When pressure surges backwards through a filter holder, at up to 2.5 bar, something must catch the 47 mm membrane before it bursts. This part does so from the inlet side. Heights count from the membrane: a 40.75 mm pocket ends 3.4 mm up at a ledge with a 39.2 mm opening, and an O-ring of 40 mm bore and 2.5 mm cord fills the space from 0 to 2.05 mm round the part. A half-dovetail groove keeps this O-ring in the inlet half. A prefilter 1.2 mm thick must fit on the membrane. The part should stay in the inlet half when that is lifted off, yet come out by hand for cleaning. It sees water, ethanol and steam at 121 °C, and must not stick to a wet membrane. The shop makes 1,000 a year.

The ledge takes the surge, so a stiff flat disc is enough: 304 sheet, 40.5 × 1.9 mm, laser-cut, tumbled and PTFE-coated against sticking.

Its lower face stands 1.5 mm above the membrane, which leaves room for the prefilter. The edge reaches 0.55 mm into the O-ring's space. It is 0.5 mm larger than the O-ring's bore, so the rubber grips it and holds it in the inlet half without any fastener.

There are 61 holes of 2.2 mm on four rings, 4.3 mm apart. They open 232 mm², and webs of at least 2.1 mm remain. At 2.5 bar the disc, carried at the 39.2 mm ledge, sees 1.24 × 0.25 × (19.6/1.9)² × 4.3/2.1 = 68 MPa. That is an average across the webs. Hole edges see more, so it isn't meant for higher reverse pressure.

CAD program (CadQuery, mm):

```python
"""Back pressure support; z = 0 is its lower face, 1.5 mm above the membrane."""

from math import asin, pi
import cadquery as cq

BACK_D, BACK_T, BACK_HOLE, BACK_PITCH, BACK_RINGS = 40.5, 1.9, 2.2, 4.3, 4  # the main O-ring grips its edge
BACK_RADII = [(i + 1) * BACK_PITCH for i in range(BACK_RINGS)]


def holes_round(r, pitch):
    """How many holes go on a circle, a pitch apart at least."""
    return int(round(pi / asin(pitch / 2 / r), 3))


d = BACK_D
thickness = BACK_T
hole_d = BACK_HOLE
radii = BACK_RADII
pitch = BACK_PITCH

disc = cq.Workplane("XY").circle(d / 2).extrude(thickness)
for r in radii:
    holes = (
        cq.Workplane("XY")
        .polarArray(r, 0, 360, holes_round(r, pitch))
        .circle(hole_d / 2)
        .extrude(thickness)
    )
    disc = disc.cut(holes)

result = disc
```
